- Spreads the pull of a drone's camera mount over the inside of its 2 mm nylon belly. One lies on each side.
- Datum: middle of a straight row of four M3 screws, on the belly's inner face.
- Screws at ±32.5 and ±102.5 mm along the row, with 5.7 mm heads on top. They go down into the camera's hangers.
- Room across the row: 11.3 mm inboard, up to a locating lug, and 6.3 mm outboard, up to floor posts. Two frames cross 2.5 mm above the belly.
- A 3 kg camera at 3 g pulls with 88 N on eight screws, up to 14 N each because it hangs off centre.
- 1,000 a year.

Under bare screw heads the nylon would creep and the screws would loosen. One strip under all four heads shares the pull along the belly, and it is a single piece to place where four washers could drop into the hull.

It is cut by laser from 2 mm aluminium 6061 and tumbled. Two millimetres passes under the crossing frames with 0.5 mm to spare.

The strip is 16 mm wide, with its holes 5 mm from one edge and 11 mm from the other, because the room is lopsided in the same way. It is 217 mm long, 6 mm past the end holes.

The holes are 3.4 mm and symmetrical about the middle. The same strip, turned round, therefore serves the other side.

CAD program (CadQuery, mm):

```python
"""Hanger strip. Spreads the hangers' load over the belly. Origin: between the screws."""

import cadquery as cq

CLEARANCE = {2.2: 2.5, 2.5: 2.9, 3: 3.4, 4: 4.5}
HANGER_X, HANGER_ROWS, HANGER_PITCH = 75, (-91, 44), 70
STRIP_W, STRIP_EDGE, STRIP_T = 16, 5, 2  # inside the belly, under the hangers' screws
PLATE_Y = sum(HANGER_ROWS) / 2


def hanger_posts():
    return [(s * HANGER_X, y + t * HANGER_PITCH / 2) for s in (-1, 1) for y in HANGER_ROWS for t in (-1, 1)]


screws = [(0, y - PLATE_Y) for x, y in hanger_posts() if x > 0]
holes = cq.Workplane("XY").pushPoints(screws).circle(CLEARANCE[3] / 2).extrude(STRIP_T)

result = (
    cq.Workplane("XY")
    .center(STRIP_EDGE - STRIP_W / 2, 0)
    .rect(STRIP_W, 2 * (screws[-1][1] + STRIP_EDGE + 1))
    .extrude(STRIP_T)
    .edges("|Z")
    .fillet(STRIP_EDGE)
    .cut(holes)
)
```
